At the rear of a robot drive, an encoder ring turns with the motor. This part carries that ring, and also a bearing that supports a slow cable tube in the middle. Heights are from the brake's rear face.

- Motor shaft: a 15.855 mm steel tip from 0.5 to 4.5, with a 1.5 mm cross hole at 2.75.
- Encoder ring: 24 mm bore, 2.5 mm wide, near face at 5.
- Ball bearing: 15 × 21 × 4 mm, from 5 to 9. Its inner ring, about 18 mm outside, belongs to the slow tube and must run free.
- A second ring begins at 9.5. Sensors stand 14.9 mm from the axis.
- Up to 3,000 rpm, running 50 K above assembly temperature.
- It must come off for brake repair and return to the same angle.

Seven per arm, 1,400 a year.

Ring, bearing and shaft must share one axis, so all three seats are turned from the same end in one chucking. 7075-T6 bar machines fast, which counts at 1,400 a year, and gives a strong M2.5 thread.

The front part is 26 mm across and forms the shoulder for the encoder ring. It stays 1.9 mm clear of the sensors. The ring's seat is 23.96 mm and the bearing's seat inside it 21.02 mm, which leaves a wall of 1.5 mm. The bearing is a slip fit and bonded. A light press fit would come loose: over 50 K, aluminium outgrows steel by 21 × 11.5e-6 × 50 = 0.012 mm. The encoder ring has 0.04 mm of play on its seat, so it is bonded too, against its shoulder.

A 19.4 mm relief, 0.5 mm deep, keeps the bearing's inner ring free.

A cone-pointed set screw goes in radially at 2.75 mm. Its point seats in the shaft's cross hole, so the hub returns to its old angle. The wall there is 5 mm, enough to sink the whole screw.

The part in CadQuery (millimetres):

```python
"""Motor hub."""

import cadquery as cq

PLAY = 0.04
SLIP = 0.02
SHAFT_TIP = 15.875
SET_M = 2.5
RING_BORE = 24
RING_STOP = 26
THIN_D = 21
THIN_W = 4
THIN_SHOULDER = 0.8
MOTOR_HUB_Z = 0.5
MOTOR_RING_Z = 5
RING_CLEAR = 0.5


def turned(profile):
    """A closed profile of (radius, z), revolved about z."""
    return cq.Workplane("XZ").polyline(profile).close().revolve(360, (0, 0, 0), (0, 1, 0))


def motor_hub_profile():
    """Outside and inside of the hub that carries the motor's encoder ring and bearing 6702, as (radius, z behind the brake), each from the end farthest from the brake."""
    seat, race, end, c = (RING_BORE - PLAY) / 2, (THIN_D + SLIP) / 2, MOTOR_RING_Z + THIN_W, 0.3
    relief, floor = THIN_D / 2 - THIN_SHOULDER, MOTOR_RING_Z - RING_CLEAR
    outside = [(seat - c, end), (seat, end - c), (seat, MOTOR_RING_Z), (RING_STOP / 2, MOTOR_RING_Z), (RING_STOP / 2, MOTOR_HUB_Z)]
    return outside, [(race + c, end), (race, end - c), (race, MOTOR_RING_Z), (relief, MOTOR_RING_Z), (relief, floor), (SHAFT_TIP / 2, floor), (SHAFT_TIP / 2, MOTOR_HUB_Z)]


def motor_hub_screw():
    return (MOTOR_HUB_Z + MOTOR_RING_Z) / 2


outside, inside = motor_hub_profile()
screw = cq.Workplane("YZ", origin=(0, 0, motor_hub_screw())).circle(SET_M / 2).extrude(RING_STOP)
hub = turned(outside + inside[::-1]).cut(screw)

result = hub
```
